Two fixed support wheels carry the tail of a low warehouse tugger, and this plate joins them to its welded steel body. Take the middle of the rear bulkhead's back face as datum, x across and y rearward. The flanks' inside faces are at x = ±201, the rear wall's at y = 108, with inside corners of 33 mm radius; the bulkhead is 3 mm sheet and may be slotted. The wheels' 60 × 60 mm top plates are centred at (±162, 70) and take M6 screws on a 44 × 44 mm pattern from below. In a laden start the pair carries 470 N, in a bend nearly all of it on one wheel. The floor is indoor and dry, and 300 plates are needed a year.

The wheels bolt on from below, so loose nuts on top would have to be held from inside the body. I make the plate thick enough to tap: 8 mm of S235 gives M6 a thread of 1.3 diameters, and eight holes take both wheels.

It is one laser-cut piece that fills the tail from flank to flank, 401.8 mm wide and 107.9 mm deep, with 0.1 mm of room to the skin. Welding to flanks, rear wall and bulkhead supports it close to each wheel, whose centre is only 39 mm from the flank, so 470 N bends it very little. Corners of 32.9 mm radius follow the skin and still leave over 6 mm of metal outside the nearest hole.

Two 30 mm tabs at x = ±70 reach 3 mm into the bulkhead. They set the front edge's height and the plate's place across the body before welding, without a fixture. They are too short to hold it level: with 0.2 mm of play in the slots the rear edge can sag by several millimetres, so the plate is set square to the bulkhead before it is tacked.

The model, in OpenSCAD:

```openscad
// Wheel plate. The origin lies on the middle line, 583 mm in front of the
// bulkhead's back face and level with the plate's underside.

$fn = 96;

HALF_W = 204;
REAR = 694;
WALL = 3;
TAIL_R = 36;
INNER = HALF_W - WALL;
SLIP = 0.1;
TAB_W = 30;
INSIDE = INNER - SLIP;
WHEEL_PLATE_T = 8;
BACK_Y = 583;
REAR_WHEELS = [[-162, 653], [162, 653]];
CASTOR_HOLES = [for (x = [-22, 22], y = [-22, 22]) [x, y]];
WHEEL_PLATE_TABS = [-70, 70];
eps = 0.01;

module tabs(centres, size) {
    for (c = centres)
        translate(c) square(size, center = true);
}

module holes(d, points, depth) {
    for (p = points)
        translate([p[0], p[1], -eps]) cylinder(d = d, h = depth + 2 * eps);
}

module tail_plate(front, half) {
    back = REAR - WALL - SLIP;
    r = TAIL_R - WALL - SLIP;
    hull() {
        translate([-half, front]) square([2 * half, WALL]);
        for (x = [-half + r, half - r])
            translate([x, back - r]) circle(r);
    }
}

difference() {
    linear_extrude(WHEEL_PLATE_T) {
        tail_plate(BACK_Y, INSIDE);
        tabs([for (x = WHEEL_PLATE_TABS) [x, BACK_Y]], [TAB_W, 2 * WALL]);
    }
    holes(6, [for (c = REAR_WHEELS, h = CASTOR_HOLES) c + h], WHEEL_PLATE_T);
}
```
